Hull of a 9.3 kg underwater cleaner; 20,000 a year; chlorinated water. Datum: floor under its middle; x rearward, z up, mm.

- Wheel bushings: axles x ±138.9, z 66.5; two 4.2 screws each, radius 12.5, ±38° about the line away from the brush axis, seats y ±151.4.
- Brush bushes Ø25: x ±148.3, z 42; rollers Ø85, centre pins Ø8 at y 0.
- Drive bushes Ø26.6, keyed: x −115.7, z 99.7; 100 N; they must place the motor block.
- Motor feet: x −70/−46, y ±93, z 48.
- Shell screws: x −70/0/70, y ±151; 200 N lift. Cowl on z 142.
- Baskets: inlet 30 × 124 at x 42, throat to z 61; fine basket 101.6 × 207.6 at its underside, z 27, widening 1° a side, bars 2.2 proud.
- Skirt screws: x 20/64, y ±80. Drain flap: x −36, y 0/±50. Ballast: x −65, y ±76, z 28.
- Side covers: x ±42, z 55.5/77.5, y ±150.
- Finished cable Ø9, neck 14 square: y −124, z 108; clamp screws x 135, ±7.8.
- Tracks: beyond y ±157.5.

Nearly every neighbour is placed by this piece, so I make it as one moulding. PP-GF30 is stiff, light and at ease in chlorinated water. Two side slides form the wheel posts and bush bores, and the core forms everything that opens upward.

The hull is a tub with 3 mm floor and end walls. Its underside stands 15 mm above the pool floor. At both ends it arches over the rollers at 46 mm radius, 3.5 mm clear of the fins. A thin web at y 0 holds each roller's centre pin.

The drive bushes must place the motor block, so the holes for its foot screws are 5.2 mm for a 4.2 mm thread. The screws go in from below, through wells.

Ribs with sloping tops guide the baskets down to the tapered throat. The cable arrives with its plug on, so its slots in the rear wall and the bulkhead are open at the top. Nine slots in the floor drain the hull past a flap on its underside.

The model, in FreeCAD:

```python
"""Chassis."""

import math
import FreeCAD as App
import Part
from FreeCAD import Vector

SIDES = (-1, 1)
WALL = 3
DRAFT = math.tan(math.radians(0.6))  # on ribs, bosses, bores and hidden walls
FAR = 300  # beyond every piece
BOSS, PILOT, CLEAR = 8.4, 3.3, 4.6  # for 4.2
SMALL_BOSS = 6.4
SMALL_PILOT = 2.3
TRACK_PITCH, TRACK_TEETH, WHEEL_TEETH = 9.75, 96, 39  # on the stretched belt's neutral line; a rib on every second tooth
AXLE_X, AXLE_Z = (TRACK_TEETH - WHEEL_TEETH) * TRACK_PITCH / 4, 66.5
SIDE_Y = 138  # outer face of the chassis; wheels, bushings and pinions are drawn from it outward
MODULE = 1.5
RING_TEETH = 70
DRIVE_TEETH = 16
BRUSH_TEETH = 35
BRUSH_GEAR_TO = 13
DRIVE_OFFSET, DRIVE_ANGLE = MODULE * (RING_TEETH - DRIVE_TEETH) / 2, 55
DRIVE_X = -AXLE_X + DRIVE_OFFSET * math.cos(math.radians(DRIVE_ANGLE))
DRIVE_Z = AXLE_Z + DRIVE_OFFSET * math.sin(math.radians(DRIVE_ANGLE))
BRUSH_OFFSET, BRUSH_LEAN = MODULE * (RING_TEETH - BRUSH_TEETH) / 2, 21  # outward from straight down
BRUSH_X = AXLE_X + BRUSH_OFFSET * math.sin(math.radians(BRUSH_LEAN))
BRUSH_Z = AXLE_Z - BRUSH_OFFSET * math.cos(math.radians(BRUSH_LEAN))
POST_R = 12.5
POST_SPREAD = 38
BUSH_D = 25
COVER_SCREWS = [(x, z) for x in (-42, 42) for z in (-11, 11)]  # z from the axles' height
COVER_SEAT_Y = 150
SHELL_SCREWS = [(x, s * 151) for x in (-70, 0, 70) for s in SIDES]  # a driver reaches them between the wheels
FLOOR_Z, DECK_Z, DECK_LOW, TUB_X, ARCH_R, CHEEK_R = 15, 142, 138.6, 157, 46, 57
BASKET_X, INLET, THROAT_Z = 42, (30, 124), 61
SKIRT_SCREWS = [(BASKET_X + x, s * 80) for x in (-22, 22) for s in SIDES]
FLAP_HOLES = (-50, 0, 50)
BULKHEAD_X, BULKHEAD = 114, 2.6  # the suction room's rear wall
DRAIN_X = -36  # the drain flap's row of screws
BALLAST_X = -65
BALLAST_Z = 28
BALLAST_Y = 76
RELIEF_Y = -124
RELIEF_Z = 108
CABLE_D = 9
NECK = 14
CLAMP_TEETH, CLAMP_BITE, CLAMP_Z = (126, 135, 144), 0.9, RELIEF_Z + NECK / 2 - 0.2
CLAMP_SCREWS = [(CLAMP_TEETH[1], RELIEF_Y + s * 7.8) for s in SIDES]
BOX_FEET, FOOT_Z = [(x, s * 93) for x in (-70, -46) for s in SIDES], 48
DRIVE_BUSH_D = 26.6
BASKET_FLAT = (78, 184)
FINE = (11.8, 27, 200.8)  # corner radius at the floor, underside, top of the rim
BAR = 4
THROAT = ((FLOOR_Z + WALL, 2.8), (THROAT_Z - 5, 2.4), (THROAT_Z, 0.9))
UP, DOWN = (0, 0, 1), (0, 0, -1)


def polar(r, angle):
    return r * math.cos(math.radians(angle)), r * math.sin(math.radians(angle))


def taper(at, way, length, d, draft=DRAFT):
    """A round boss or core pin that is d across at its root and thinner toward its tip."""
    if draft:
        return Part.makeCone(d / 2, d / 2 - draft * length, length, Vector(*at), Vector(*way))
    return Part.makeCylinder(d / 2, length, Vector(*at), Vector(*way))


def pin(at, way, length, d):
    return taper(at, way, length, d, 0)


def pilot(at, way, length, d):
    """A cored hole for a thread-forming screw: d where the thread grips."""
    return taper(at, way, length, d + 12 * DRAFT)


def block(x, y, z):
    return Part.makeBox(x[1] - x[0], y[1] - y[0], z[1] - z[0], Vector(x[0], y[0], z[0]))


def rectangle(at, width, height, radius):
    """A level outline round its centre, with rounded corners if there is a radius."""
    x, y = width / 2 - radius, height / 2 - radius
    corners = [at + Vector(i * x, j * y, 0) for i, j in ((1, 1), (-1, 1), (-1, -1), (1, -1))]
    if not radius:
        return Part.makePolygon(corners + corners[:1])
    arcs = [Part.ArcOfCircle(Part.Circle(c, Vector(0, 0, 1), radius), k * math.pi / 2, (k + 1) * math.pi / 2)
            for k, c in enumerate(corners)]
    lines = [Part.LineSegment(a.EndPoint, b.StartPoint) for a, b in zip(arcs, arcs[1:] + arcs[:1])]
    return Part.Wire([curve.toShape() for pair in zip(arcs, lines) for curve in pair])


def slab(at, size, radius, high, draft=DRAFT, way=UP):
    """A rounded block, of that size at its root, which tapers toward its tip."""
    root, less = Vector(*at), draft * high
    tip = root + Vector(*way) * high
    wires = [rectangle(centre, size[0] - 2 * inset, size[1] - 2 * inset, radius - inset if radius else 0)
             for centre, inset in ((root, 0), (tip, less))]
    return Part.makeLoft(wires, True, True)


def across(points, y=(-FAR, FAR)):
    """An outline in the side view, (x, z), drawn out across the robot."""
    corners = [Vector(p[0], y[0], p[1]) for p in points]
    return Part.Face(Part.makePolygon(corners + corners[:1])).extrude(Vector(0, y[1] - y[0], 0))


def along(points, x=(-FAR, FAR)):
    """An outline in the end view, (y, z), drawn out along the robot."""
    corners = [Vector(x[0], p[0], p[1]) for p in points]
    return Part.Face(Part.makePolygon(corners + corners[:1])).extrude(Vector(x[1] - x[0], 0, 0))


def plan(z, front, rear, half, bow):
    """The deck's outline: bowed front, sides and rear, blended at the corners."""
    nose, tail = Vector(front + bow, 0.99 * half, 0), Vector(rear - 0.06 * half, 0.97 * half, 0)
    ahead = Vector((2 * front - 0.86 * nose.x) / 1.14, 0, 0)
    behind = Vector((2 * rear - 0.62 * tail.x) / 1.38, 0, 0)
    waist = Vector((nose.x + tail.x) / 2, 1.015 * half, 0)
    a, b, c, d = nose + (ahead - nose) * 0.14, nose + (waist - nose) * 0.14, tail + (waist - tail) * 0.26, tail + (behind - tail) * 0.38
    flip = lambda p: Vector(p.x, -p.y, 0)
    spans = [(flip(a), ahead, a), (a, nose, b), (b, waist, c), (c, tail, d), (d, behind, flip(d))]
    spans += [tuple(flip(p) for p in span[::-1]) for span in spans[3:0:-1]]
    edges = []
    for span in spans:
        curve = Part.BezierCurve()
        curve.setPoles([Vector(p.x, p.y, z) for p in span])
        edges.append(curve.toShape())
    return Part.Wire(edges)


def above(z):
    return block((-FAR, FAR), (-FAR, FAR), (z, 2 * FAR))


POST_HIGH = BRUSH_GEAR_TO + 0.4
BUSH_KEY = (3, 1.1)


def posts(end):
    """Where a bushing's posts stand in the side view, (x, z), on the side away from the brush."""
    spots = [polar(POST_R, 90 + end * BRUSH_LEAN + s * POST_SPREAD) for s in SIDES]
    return [(end * AXLE_X + x, AXLE_Z + z) for x, z in spots]


def tub_wall_x(z, inset=0):
    return TUB_X - inset - DRAFT * (DECK_LOW - z)


def tub(inset, top):
    """The hull in the side view, arched over both rollers and drawn out across."""
    r, floor = ARCH_R + inset, FLOOR_Z + inset
    on_arch = lambda angle: (BRUSH_X + polar(r, angle)[0], BRUSH_Z + polar(r, angle)[1])
    foot = on_arch(177)
    outline = [(foot[0] - (foot[1] - floor) * math.tan(math.radians(3)), floor), foot, on_arch(135), on_arch(90),
               (tub_wall_x(BRUSH_Z + r, inset), BRUSH_Z + r), (tub_wall_x(top, inset), top)]
    front, rear = [[Vector(s * x, -SIDE_Y, z) for x, z in outline] for s in SIDES]
    curves = [Part.LineSegment(front[0], rear[0]),
              Part.LineSegment(rear[0], rear[1]),
              Part.Arc(rear[1], rear[2], rear[3]),
              Part.LineSegment(rear[3], rear[4]),
              Part.LineSegment(rear[4], rear[5]),
              Part.LineSegment(rear[5], front[5]),
              Part.LineSegment(front[5], front[4]),
              Part.LineSegment(front[4], front[3]),
              Part.Arc(front[3], front[2], front[1]),
              Part.LineSegment(front[1], front[0])]
    wire = Part.Wire([curve.toShape() for curve in curves])
    return Part.Face(wire).extrude(Vector(0, 2 * SIDE_Y, 0))


def tub_room():
    top, low = SIDE_Y - 2.6, SIDE_Y - 2.6 - DRAFT * 130
    return tub(WALL, DECK_Z + 1).common(along([(-low, DECK_Z - 129), (low, DECK_Z - 129), (top, DECK_Z + 1), (-top, DECK_Z + 1)]))


def cheek_zone(side):
    """All that lies outboard of a cheek's inner face."""
    return along([(side * (SIDE_Y - 2.3), 5), (side * FAR, 5), (side * FAR, 145), (side * (SIDE_Y - 2.3 - DRAFT * 140), 145)])


def chassis_wells():
    """The inlet throat, and the wells for the motor block's screws."""
    throat = slab((BASKET_X, 0, FLOOR_Z), (INLET[0] + 1, INLET[1] + 1), 6.5, THROAT_Z - FLOOR_Z, 0.016)
    return [throat] + [taper((x, y, FLOOR_Z), UP, FOOT_Z - FLOOR_Z - WALL, 10.6) for x, y in BOX_FEET]


def chassis_side_holes(side):
    inward = (0, -side, 0)
    keyway = block((DRIVE_X, DRIVE_X + DRIVE_BUSH_D / 2 + BUSH_KEY[1] + 0.2), sorted((side * SIDE_Y, side * (SIDE_Y - 4))),
                   (DRIVE_Z - BUSH_KEY[0] / 2 - 0.1, DRIVE_Z + BUSH_KEY[0] / 2 + 0.1))
    holes = [pin((DRIVE_X, side * SIDE_Y, DRIVE_Z), inward, 4, DRIVE_BUSH_D + 0.08).fuse(keyway)]
    for end in SIDES:
        holes.append(pin((end * BRUSH_X, side * SIDE_Y, BRUSH_Z), inward, 4, BUSH_D + 0.08))
        holes += [pilot((x, side * (SIDE_Y + POST_HIGH), z), inward, POST_HIGH + 0.6, PILOT) for x, z in posts(end)]
    return holes + [pilot((x, side * COVER_SEAT_Y, AXLE_Z + z), inward, COVER_SEAT_Y - SIDE_Y + 0.6, PILOT) for x, z in COVER_SCREWS]


def cable_slots():
    """Open at the top, so that the finished cable is laid in: one in the rear wall for the strain relief's neck, one in the bulkhead."""
    low = RELIEF_Z - NECK / 2
    return [slab((TUB_X - 1.5, RELIEF_Y, low), (6, NECK + 0.1), 0, DECK_Z + 1 - low, -DRAFT),
            block((TUB_X + 0.2, TUB_X + 10), (RELIEF_Y - 9.6, RELIEF_Y + 9.6), (DECK_LOW - 0.5, DECK_Z + 1)),
            slab((BULKHEAD_X + 1, RELIEF_Y, RELIEF_Z), (6, CABLE_D + 0.1), 0, DECK_Z + 1 - RELIEF_Z, -DRAFT).fuse(
                pin((BULKHEAD_X - 2, RELIEF_Y, RELIEF_Z), (1, 0, 0), 6, CABLE_D + 0.1))]


def round_inlet(levels):
    """A ruled solid round the inlet, through (z, how far outside it)."""
    wires = [rectangle(Vector(BASKET_X, 0, z), INLET[0] + 2 * out, INLET[1] + 2 * out, 6 + out) for z, out in levels]
    return Part.makeLoft(wires, True, True)


def basket_guides():
    """Ribs with sloping tops, on which the fine basket's bars slide down to the throat."""
    floor, half = FLOOR_Z + WALL, BASKET_FLAT[0] / 2
    edge = lambda s, flat: [(s * (flat + r), z) for r, z in ((22, 92), (15.6, 78), (14.6, floor))]
    ends = [along([(s * 135.6, floor), (s * 135.6, 92), *edge(s, BASKET_FLAT[1] / 2)]).common(
                slab((BASKET_X + k * (half - BAR), 0, floor), (2.7, FAR), 0, 75)) for k in SIDES for s in SIDES]
    front = across([(BASKET_X + x, z) for x, z in [(-half - 29, floor), (-half - 28, 92), *edge(-1, half)]])
    rear = across([(BASKET_X + x, z) for x, z in [(half + 19, floor), (half + 19, BRUSH_Z), (half + 34, BRUSH_Z), (half + 34, 92), *edge(1, half)]]).cut(rear_arch())
    return ends + [rib.common(slab((BASKET_X, s * (BASKET_FLAT[1] - 2 * BAR) / 3, floor), (FAR, 2.9), 0, 75)) for rib in (front, rear) for s in SIDES]


def rear_arch():
    return pin((BRUSH_X, -FAR, BRUSH_Z), (0, 1, 0), 2 * FAR, 2 * ARCH_R + WALL)


def cable_cradle():
    """The lower teeth of the cable clamp, and the bosses for its screws."""
    low, top = BRUSH_Z + ARCH_R - 8, RELIEF_Z - CABLE_D / 2 + CLAMP_BITE
    parts = [slab((x, RELIEF_Y, low), (2.6, 13), 0, top - low) for x in CLAMP_TEETH]
    for x, y in CLAMP_SCREWS:
        boss = taper((x, y, low), UP, CLAMP_Z - low, SMALL_BOSS + 0.5)
        boss.rotate(Vector(x, y, low), Vector(0, 0, 1), -90)  # the seam lies within the web
        parts.append(boss)
    parts.append(slab((CLAMP_SCREWS[0][0], CLAMP_SCREWS[0][1] - 3.2, low), (5, 3), 0, CLAMP_Z - low))
    return [part.cut(rear_arch()) for part in parts]


def roller_fork(end):
    """The web that carries the pin between two half rollers."""
    x, z = BRUSH_X, BRUSH_Z
    web = across([(end * u, v) for u, v in [(x - ARCH_R, z + 12), (x - 8.2, z - 6), (x - 4.9, z - 6), (x - 4.2, z), (x + 4.2, z), (x + 4.9, z - 6), (x + 7.1, z - 6), (x + 7.9, z + ARCH_R + 1.5), (x - ARCH_R, z + ARCH_R + 1.5)]])
    web = web.cut(pin((end * x, -5, z), (0, 1, 0), 10, 8.4))
    return web.common(along([(-1.4, z - 7), (1.4, z - 7), (2, z + ARCH_R + 2), (-2, z + ARCH_R + 2)]))


SKIRT_BOSS_Z = FINE[1] - 0.4
FOOT_CLEAR = 5.2  # lets the drive bushes place the motor block


def chassis_floor_holes():
    """Pilot holes and drain slots, all cored from above."""
    return ([pilot((x, y, SKIRT_BOSS_Z), DOWN, SKIRT_BOSS_Z - FLOOR_Z, PILOT) for x, y in SKIRT_SCREWS]
            + [pilot((BALLAST_X, s * BALLAST_Y, BALLAST_Z), DOWN, BALLAST_Z - FLOOR_Z - 1.5, PILOT) for s in SIDES]
            + [pilot((x, y, CLAMP_Z), DOWN, 14, SMALL_PILOT) for x, y in CLAMP_SCREWS]
            + [slab((BULKHEAD_X + 8.4, s * 60, 90), (9, 14), 3, 19, way=DOWN) for s in SIDES]
            + [pilot((DRAIN_X, y, FLOOR_Z + WALL + 6), DOWN, WALL + 6, SMALL_PILOT) for y in FLAP_HOLES]
            + [slab((DRAIN_X - 28, 14 * k, FLOOR_Z + WALL), (32, 9), 3, WALL, way=DOWN) for k in range(-4, 5)])


floor = FLOOR_Z + WALL
chassis = Part.Face(plan(DECK_LOW, -168.4, 165.2, 177, 20)).extrude(Vector(0, 0, DECK_Z - DECK_LOW))
chassis = chassis.cut([along([(s * SIDE_Y, DECK_LOW), (s * 180, DECK_LOW), (s * 180, DECK_LOW + 42 * DRAFT)]) for s in SIDES])
chassis = chassis.fuse([block((x - 5, x + 5), sorted((y + math.copysign(5, y), math.copysign(SIDE_Y, y))), (DECK_LOW, DECK_Z)) for x, y in SHELL_SCREWS])
chassis = chassis.fuse([tub(0, DECK_LOW)] + [roller_fork(end) for end in SIDES])
for side in SIDES:
    outward = (0, side, 0)
    for end in SIDES:
        cheek = pin((end * AXLE_X, side * SIDE_Y, AXLE_Z), (0, -side, 0), 5, 2 * CHEEK_R)
        chassis = chassis.fuse(cheek.common(cheek_zone(side)).common(above(FLOOR_Z)))
        chassis = chassis.fuse([taper((x, side * SIDE_Y, z), outward, POST_HIGH, BOSS + 0.3) for x, z in posts(end)])
    chassis = chassis.fuse(across([(-150, 100), (-186, 96), (-176, 118), (-164, 129), (-150, 131)], sorted((side * SIDE_Y, side * (SIDE_Y - 5)))).common(cheek_zone(side)))
    chassis = chassis.fuse(taper((-169, side * SIDE_Y, 123), outward, 1.5, 6, 0.6))  # the round stud inboard of the track
    chassis = chassis.fuse([taper((x, side * SIDE_Y, AXLE_Z + z), outward, COVER_SEAT_Y - SIDE_Y, BOSS + 0.3) for x, z in COVER_SCREWS])
chassis = chassis.removeSplitter().cut(tub_room())
chassis = chassis.fuse(
    [round_inlet(THROAT)]
    + [taper((x, y, floor), UP, FOOT_Z - floor, 15.6) for x, y in BOX_FEET]
    + [taper((x, y, floor), UP, SKIRT_BOSS_Z - floor, BOSS + 0.2) for x, y in SKIRT_SCREWS]
    + [taper((BALLAST_X, s * BALLAST_Y, floor), UP, BALLAST_Z - floor, BOSS + 0.2) for s in SIDES]
    + [taper((DRAIN_X, y, floor), UP, 6, SMALL_BOSS) for y in FLAP_HOLES]
    + [slab((BULKHEAD_X + BULKHEAD / 2, 0, DECK_Z), (BULKHEAD - 0.6, 2 * SIDE_Y - 4), 0, 75, -DRAFT, DOWN).cut(rear_arch())]
    + basket_guides() + cable_cradle()).removeSplitter()
chassis = chassis.cut(chassis_wells() + chassis_side_holes(-1) + chassis_side_holes(1) + cable_slots())
chassis = chassis.cut([pin((x, y, FOOT_Z), DOWN, WALL, FOOT_CLEAR) for x, y in BOX_FEET] + [pin((x, y, DECK_Z), DOWN, 4, CLEAR) for x, y in SHELL_SCREWS])
chassis = chassis.cut(chassis_floor_holes())

result = chassis.removeSplitter()
Part.show(result)
```
